Chips and coolant mist must be kept out of a ball nut, and its grease kept in, by a ring at each end that adds no noticeable drag on a shaft turning at 3,000 rpm. Each ring sits in a counterbore 21.5 mm across and 5.2 mm deep, with a 0.4 mm corner radius at its floor. The shaft has a 16 mm crest and a right-hand ball groove of 5 mm lead and 13.4 mm root, its flanks arcs of 1.67 mm radius and its edges rounded to 0.4 mm. Taking the counterbore's floor as datum, an M3 set screw with a 2 mm flat point comes in radially 1.7 mm outward, and at that angle the groove's centre lies 4.2 mm outward; the screw must hold the ring in place and in phase. The yearly need is 10,000.

A ring that rubbed would add drag, so this one runs 0.2 mm clear of the shaft and accepts that fine dust can pass. Coolant mist passes too, as its droplets are far finer than the gap, so the ring alone misses that need. Where coolant is used, the shaft must have a bellows on each side of the nut, more than 21.5 mm across inside so that it clears the shaft and closes round the counterbore. Each must also close on the shaft's support at its far end, or mist gets in there, and be held up along its length so that it doesn't sag onto the turning shaft. These bellows are asked of the designer of the machine's axis, and their folded length comes off the nut's travel. The ring stays inside the counterbore, clear of them. Acetal suits the grease and slides well if it touches; injection moulding suits 10,000 rings with a helical form.

The bore is 16.4 mm. A ridge follows the groove and its rounded edges for three quarters of a turn. Being less than a full turn, it lets the mould halves part along its crest without an unscrewing core.

The ring is 4.5 mm wide, so it sits 0.7 mm inside the counterbore. Its 21.35 mm rim leaves 0.15 mm of play and tapers by half a degree toward the end that goes in first. A 0.3 mm chamfer there clears the corner radius. The set screw enters a conical dimple 0.5 mm deep, which fixes both place and phase. The dimple lies across the mould's draw, so a small side pin that slides back must form it. If the screw pushes the ring aside until its tapered rim lies against the counterbore, the smaller end moves 0.11 mm and about 0.09 mm of clearance remains there.

The model, in CadQuery:

```python
"""Wiper. A ring about z = 0 whose ridge follows the shaft's groove and its rounded edges. Its smaller end, +z, goes in first."""

from math import cos, radians, sin, sqrt, tan
import cadquery as cq

SCREW_D = 16
LEAD = 5
BALL_D, BALL_CIRCLE = 3.175, 16.6
ARCH_R, CONTACT, AXIAL_PLAY = 1.67, 45, 0.04  # each of the four flanks gives a quarter of the play
ARCH_OUT = (ARCH_R - BALL_D / 2) * cos(radians(CONTACT))  # a flank's centre lies beyond the ball's
ARCH_SIDE = (ARCH_R - BALL_D / 2) * sin(radians(CONTACT)) - AXIAL_PLAY / 4
EDGE_R, EDGE_OVER = 0.4, 0.05  # the rounded edges of the shaft's groove run out just over the crest
TRACK_R = BALL_CIRCLE / 2
ARCH = cq.Vector(TRACK_R + ARCH_OUT, -ARCH_SIDE)  # centres of one flank of the shaft's groove and of its edge
EDGE_AT = SCREW_D / 2 + EDGE_OVER - EDGE_R
EDGE = cq.Vector(EDGE_AT, ARCH.y + sqrt((ARCH_R + EDGE_R) ** 2 - (ARCH.x - EDGE_AT) ** 2))
NUT_L = 42
SEAT_D, SEAT_CHAMFER = 21.5, 0.3
SEAT_DEPTH = 5.2
SET_D = 3
SET_PITCH = 0.5
SET_INSET = 3.5
TRACK_Z = NUT_L // 2  # the groove's centre passes the set screws' angle at the nut's mid-length, so one wiper suits both ends
DRAFT = 0.5
WIPER_W, WIPER_PLAY, WIPER_GAP = 4.5, 0.15, 0.2  # play in the seat, gap to the shaft
WIPER_R = (SEAT_D - WIPER_PLAY) / 2
WIPER_Z = SEAT_DEPTH - WIPER_W / 2
DIMPLE_DEPTH = 0.5  # the set screw's point keys the wiper here
RIDGE_TURNS, RIDGE_Z = 0.75, TRACK_Z % LEAD - WIPER_Z


def coil(section, turns):
    """A section in the XZ plane swept along the ball track, which passes +x at z = 0."""
    helix = cq.Wire.makeHelix(LEAD, LEAD * turns, TRACK_R)
    return cq.Solid.sweep(section, [], helix, makeSolid=True, isFrenet=True, transitionMode="transformed")


def arc_middle(centre, r, start, end):
    return centre + (start + end - centre * 2).normalized() * r


def shaft_groove(gap):
    """The section that clears the shaft's gothic arch and its rounded edges by `gap`."""
    flank, edge = ARCH_R - gap, EDGE_R + gap
    root = cq.Vector(ARCH.x - sqrt(flank**2 - ARCH_SIDE**2), 0)
    blend = ARCH + (EDGE - ARCH).normalized() * flank
    crest = EDGE + cq.Vector(edge, 0)
    flank_mid = arc_middle(ARCH, flank, root, blend)
    edge_mid = arc_middle(EDGE, edge, blend, crest)
    return (
        cq.Workplane("XZ")
        .moveTo(root.x, root.y)
        .threePointArc((flank_mid.x, -flank_mid.y), (blend.x, -blend.y))
        .threePointArc((edge_mid.x, -edge_mid.y), (crest.x, -crest.y))
        .lineTo(TRACK_R + gap, -EDGE.y)
        .lineTo(TRACK_R + gap, EDGE.y)
        .lineTo(crest.x, crest.y)
        .threePointArc((edge_mid.x, edge_mid.y), (blend.x, blend.y))
        .threePointArc((flank_mid.x, flank_mid.y), (root.x, root.y))
        .close()
        .val()
    )


def dimple(length):
    """The cone of a set screw's point, from the floor of the wiper's dimple outward."""
    point = SET_D / 2 - SET_PITCH
    floor = cq.Vector(WIPER_R - DIMPLE_DEPTH, 0, SET_INSET - WIPER_Z)
    return cq.Workplane(obj=cq.Solid.makeCone(point, point + length, length, floor, cq.Vector(1, 0, 0)))


ridge = coil(shaft_groove(WIPER_GAP), RIDGE_TURNS).moved(cq.Location((0, 0, RIDGE_Z)))
bore, end = SCREW_D / 2 + WIPER_GAP, WIPER_W / 2
top_r = WIPER_R - WIPER_W * tan(radians(DRAFT))

wiper = (
    cq.Workplane("XZ")
    .polyline(
        [
            (bore, -end),
            (WIPER_R, -end),
            (top_r + SEAT_CHAMFER * sin(radians(DRAFT)), end - SEAT_CHAMFER * cos(radians(DRAFT))),
            (top_r - SEAT_CHAMFER, end),
            (bore, end),
        ]
    )
    .close()
    .revolve(360, (0, 0, 0), (0, 1, 0))
    .union(cq.Workplane(obj=ridge))
    .intersect(cq.Workplane("XY").cylinder(WIPER_W, SEAT_D))
    .cut(dimple(1))
)

result = wiper
```
